A single-cylinder diesel gives 115 N m at 2,200 rpm through its flywheel, and this pulley takes all of it off by cogged V-belts of section BX, 17 mm wide. The flywheel offers a spigot 30 mm across and 10 mm high, with three M10 threads on a 25 mm radius. Measured from the flywheel's face, one belt runs at 18 mm to a pump pulley of 140 mm pitch diameter, which must turn at engine speed. Three more, at 48, 67 and 86 mm, run to a clutch pulley of 214 mm pitch diameter, which must turn at about 1,150 rpm. Dust and splashes reach it. 300 a year are required.

The speeds fix the pitch diameters: 140 mm for the pump's groove, and 214 × 1,150 / 2,200 = 112 mm for the other three. One stepped body carries all four grooves, so the belts stay in line with one another.

It is turned from continuously cast iron bar, which needs no pattern and gives belts a good running surface. The grooves are 14 mm deep at 34°, and 14 mm wide at the pitch diameter. Standard pulleys of these diameters have 34°, because a belt bent this tightly bulges on its inner side; at 38°, which suits the clutch pulley's 214 mm, it would bear on its lower edges, grip less and wear faster. The pump pulley, at 140 mm, needs the same 34°, which is asked of its designer. Grip and belt wear still need a test.

A 30 mm bore centres it on the spigot. Three 11 mm holes pass through a 14 mm web at the flywheel end; each screw carries 115 / (3 × 0.025) = 1.5 kN, held by friction on the flywheel's face. From the web outward the pulley is hollow, 74 mm wide, so that the screws can be reached with a long key. That also takes weight off the overhang and still leaves 9 mm of iron under the small grooves.

CAD program (build123d, mm):

```python
"""Engine pulley. Its axis is z; the flywheel's face is at z = 178, and the belts' places count from z = 0."""

import math
from functools import cache
from build123d import *

def polar(r, angle, about=(0, 0)):
    return about[0] + r * math.cos(math.radians(angle)), about[1] + r * math.sin(math.radians(angle))


def circle_of(r, count, start=0, about=(0, 0)):
    return [polar(r, start + 360 * k / count, about) for k in range(count)]


GROOVE_W = 14  # at the pitch diameter
BELT_TOP = 4
GROOVE_DEPTH = 14
GROOVE_ANGLE = 34  # section B, pitch diameters up to 190
FLYWHEEL_Y = -178
ENGINE_PULLEY_D = 112
PUMP_PULLEY_D = 140
BELT_Y = (226, 245, 264)
PUMP_BELT_Y = 196
ENGINE_PULLEY_END, PULLEY_BOLTS = 280, circle_of(25, 3)


def outline(points, radius=0, grow=0):
    """A polygon, grown all round, with rounded corners."""
    turn = sum(a[0] * b[1] - a[1] * b[0] for a, b in zip(points, [*points[1:], points[0]]))
    with BuildSketch(mode=Mode.PRIVATE) as shape:
        Polygon(*(points if turn > 0 else points[::-1]), align=None)
        if grow:
            offset(amount=grow, kind=Kind.INTERSECTION)
        if radius:
            fillet(shape.vertices(), radius)
    return shape.sketch


def rod(d, start, way, length):
    return Solid.make_cylinder(d / 2, length, Plane(start, z_dir=way))


def pierce(d, points, z0=-1, z1=60):
    """Holes along z."""
    return [rod(d, (*at, z0), (0, 0, 1), z1 - z0) for at in points]


def steps(start, *stages):
    """The corners (radius, z) of a stepped shaft or bore; each stage is (diameter, z at its end)."""
    return [corner for (d, end), z in zip(stages, (start, *(end for _, end in stages))) for corner in ((d / 2, z), (d / 2, end))]


def half_section(outside, inside=None, edge=0.5):
    """The half section between an outside and a bore, with its square edges chamfered."""
    corners = [*outside, *(inside or [(0, outside[0][1]), (0, outside[-1][1])])[::-1]]
    section = []
    for a, b, c in zip([corners[-1], *corners], corners, [*corners[1:], corners[0]]):
        before, after = Vector(*b) - Vector(*a), Vector(*c) - Vector(*b)
        if b[0] and before.normalized().cross(after.normalized()).Z > 0.999:
            size = min(edge, 0.45 * before.length, 0.45 * after.length)
            section += [tuple(Vector(*b) - before.normalized() * size)[:2], tuple(Vector(*b) + after.normalized() * size)[:2]]
        else:
            section.append(b)
    return section


def turned(section):
    """A half section, revolved about z."""
    with BuildPart(mode=Mode.PRIVATE) as piece:
        with BuildSketch(Plane.XZ):
            add(outline(section))
        revolve(axis=Axis.Z)
    return piece.part


def vee_grooves(pitch_d, centres):
    top, slope = pitch_d / 2 + BELT_TOP, math.tan(math.radians(GROOVE_ANGLE / 2))
    wide, narrow = GROOVE_W / 2 + BELT_TOP * slope, GROOVE_W / 2 - (GROOVE_DEPTH - BELT_TOP) * slope
    return [corner for z in centres for corner in ((top, z - wide), (top - GROOVE_DEPTH, z - narrow), (top - GROOVE_DEPTH, z + narrow), (top, z + wide))]


def rim(pitch_d, z0, z1, centres):
    return [(pitch_d / 2 + BELT_TOP, z0), *vee_grooves(pitch_d, centres), (pitch_d / 2 + BELT_TOP, z1)]


ENGINE_PULLEY = half_section(rim(PUMP_PULLEY_D, -FLYWHEEL_Y, PUMP_BELT_Y + 12, [PUMP_BELT_Y]) + rim(ENGINE_PULLEY_D, PUMP_BELT_Y + 12, ENGINE_PULLEY_END, BELT_Y), steps(-FLYWHEEL_Y, (30, 14 - FLYWHEEL_Y), (74, ENGINE_PULLEY_END)))


@cache
def make_engine_pulley():
    with BuildPart() as pulley:
        add(turned(ENGINE_PULLEY))
        add(pierce(11, PULLEY_BOLTS, 170, 200), mode=Mode.SUBTRACT)
    return pulley.part


result = make_engine_pulley()
```
